This upright holds the motor of a linear stage and takes all its thrust: 525 N either way along an axis 27 above the foot. Depths are from the front face, where the carriage stops 1 mm short.

- Motor, on the rear face: 22 mm pilot, 2 long; four M3 on a 31 square. M3 x 16 pan-head screws (head 5.6 x 2.4) go in from the front and should enter the motor by 3.6.
- Foot, 42 x 15: at mid-depth, two M4 screws 23 apart, entering 6.4, with 3.7 kN of clamp each, and two 2.5 dowels 36 apart, 5 proud.
- A rail, 15 x 10, runs in under the axis without touching.
- Home sensor, on one side at axis height: its fork reaches 8 in, is 13.4 high with 1 mm chamfers on the corners of its tip, and fills the first 4.2 of depth. Two M2.5 screws, 8 apart, at depth 9.

Indoor use; 2,000 a year.

Thrust tips the bracket on its foot: 525 x 27 = 14.2 N m. With the M4 screws 7.2 from the chamfered edge that asks for 2.0 kN, and the clamp is 7.4 kN, so a 15 mm foot is enough.

I mill it from 6061-T6, 42 wide and 48 high. Motor face, pilot bore, foot and notch come from one set-up: the first three set the screw's height and direction, and the notch clears the rail by only 0.15 a side. The foot's threads and dowel holes are placed from the bore's centre.

The screw heads sit in counterbores 6.5 x 2.6, which keeps them below the front face and leaves 3.6 of thread for the motor. The sensor's fork gets a pocket 8.5 x 14 x 5 with R2 corners, which leaves 1 to the chamfered mouth of the 22 bore. The rail notch is 15.3 x 10.2, with 5.3 of metal between it and that chamfer. Black anodised.

CAD program (CadQuery, mm):

```python
"""Motor bracket. The origin is on the screw's axis, in the front face; z runs toward the motor and y is up."""

import cadquery as cq

PITCH = {2: 0.4, 2.5: 0.45, 3: 0.5, 4: 0.7, 6: 1}
CLEAR = {2: 2.4, 2.5: 2.7, 3: 3.4, 4: 4.5}
EDGE = 0.3
LEAD_IN = 0.5
WIDTH = 42
BASE_T = 8
BRACKET_T = 15
AXIS_Z = 35
FOOT = AXIS_Z - BASE_T
FOOT_SCREWS = 23
FOOT_THREAD = 7.5
FOOT_DRILL = 8.7
DOWEL_D, DOWEL_L, DOWEL_SPAN = 2.5, 10, 36  # ISO 2338 m6: two set each upright on the base
DOWEL_PLAY = 0.02
DOWEL_DRILL = 2.3
DOWEL_ROOM = 1
CORNER_R = 4
NOTCH_RELIEF = 3
NOTCH_PLAY, NOTCH_ROOF = 0.3, 0.2  # the uprights stand clear of the rail
MOTOR_CB = 6.5
MOTOR_CB_DEPTH = 2.6  # lets the M3 x 16 screws enter the motor by 3.6
POCKET_L, POCKET_W, POCKET_DEPTH, POCKET_R = 8.5, 14, 5, 2  # takes the sensor's fork
SIDE_THREAD, SIDE_DRILL = 4.8, 6
RAIL_W = 15
RAIL_H = 10
MOTOR_W = 42
MOTOR_HOLES = 31
PILOT_D = 22
SENSOR_SCREWS = 8
SENSOR_SCREW_AT = 9

FOOT_DOWEL = dict(d=DOWEL_D + DOWEL_PLAY, depth=DOWEL_L / 2 + DOWEL_ROOM, mouth=LEAD_IN)


def tapped_hole(d, thread, drill):
    """A blind tapped hole below z = 0."""
    core = (d - PITCH[d]) / 2
    profile = [(0, 0), (0, -drill), (core, -drill), (core, -thread), (d / 2, -thread), (d / 2, 0)]
    return cq.Workplane("XZ").polyline(profile).close().revolve().val()


def dowel_hole(d, depth, mouth):
    """A blind reamed hole below z = 0, with a chamfered mouth."""
    core, floor = DOWEL_DRILL / 2, -depth - DOWEL_ROOM
    profile = [(0, 0), (0, floor), (core, floor), (core, -depth), (d / 2, -depth), (d / 2, -mouth), (d / 2 + mouth, 0)]
    return cq.Workplane("XZ").polyline(profile).close().revolve().val()


foot_hole, pin_hole, sensor_hole = tapped_hole(4, FOOT_THREAD, FOOT_DRILL), dowel_hole(**FOOT_DOWEL), tapped_hole(2.5, SIDE_THREAD, SIDE_DRILL)

bracket = (
    cq.Workplane("XY")
    .pushPoints([(0, (MOTOR_W / 2 - FOOT) / 2)])
    .rect(WIDTH, FOOT + MOTOR_W / 2)
    .extrude(BRACKET_T)
    .edges("|Z and >Y")
    .fillet(CORNER_R)
    .faces("|Z")
    .edges()
    .chamfer(EDGE)
)

# Straddles the rail; drilled corners clear the rail's edges.
bracket = (
    bracket.pushPoints([(0, -FOOT)])
    .rect(RAIL_W + NOTCH_PLAY, 2 * (RAIL_H + NOTCH_ROOF))
    .cutBlind(BRACKET_T)
    .pushPoints([(s * RAIL_W / 2, RAIL_H - FOOT) for s in (-1, 1)])
    .circle(NOTCH_RELIEF / 2)
    .cutBlind(BRACKET_T)
    .pushPoints([(s * (RAIL_W + NOTCH_PLAY) / 2, -FOOT) for s in (-1, 1)])
    .polygon(4, 2 * LEAD_IN)
    .cutBlind(BRACKET_T)
)

# NEMA 17 pilot and hole square
bracket = (
    bracket.pushPoints([(0, 0)])
    .circle(PILOT_D / 2)
    .cutBlind(BRACKET_T)
    .edges(cq.selectors.RadiusNthSelector(-1))
    .chamfer(LEAD_IN)
    .copyWorkplane(cq.Workplane("YX"))
    .rarray(MOTOR_HOLES, MOTOR_HOLES, 2, 2)
    .cboreHole(CLEAR[3], MOTOR_CB, MOTOR_CB_DEPTH)
)

pocket = (
    cq.Workplane("XY")
    .box(2 * POCKET_L, POCKET_W, POCKET_DEPTH, centered=(True, True, False))
    .edges("|Z")
    .fillet(POCKET_R)
    .translate((-WIDTH / 2, 0, 0))
)

bracket = (
    bracket.cut(pocket)
    .copyWorkplane(cq.Workplane("XZ", origin=(0, -FOOT, BRACKET_T / 2)))
    .rarray(FOOT_SCREWS, 1, 2, 1)
    .cutEach(lambda loc: foot_hole.moved(loc), True)
    .rarray(DOWEL_SPAN, 1, 2, 1)
    .cutEach(lambda loc: pin_hole.moved(loc), True)
    .copyWorkplane(cq.Workplane("ZY", origin=(-WIDTH / 2, 0, 0)))
    .pushPoints([(SENSOR_SCREW_AT, s * SENSOR_SCREWS / 2) for s in (-1, 1)])
    .cutEach(lambda loc: sensor_hole.moved(loc), True)
)

result = bracket
```
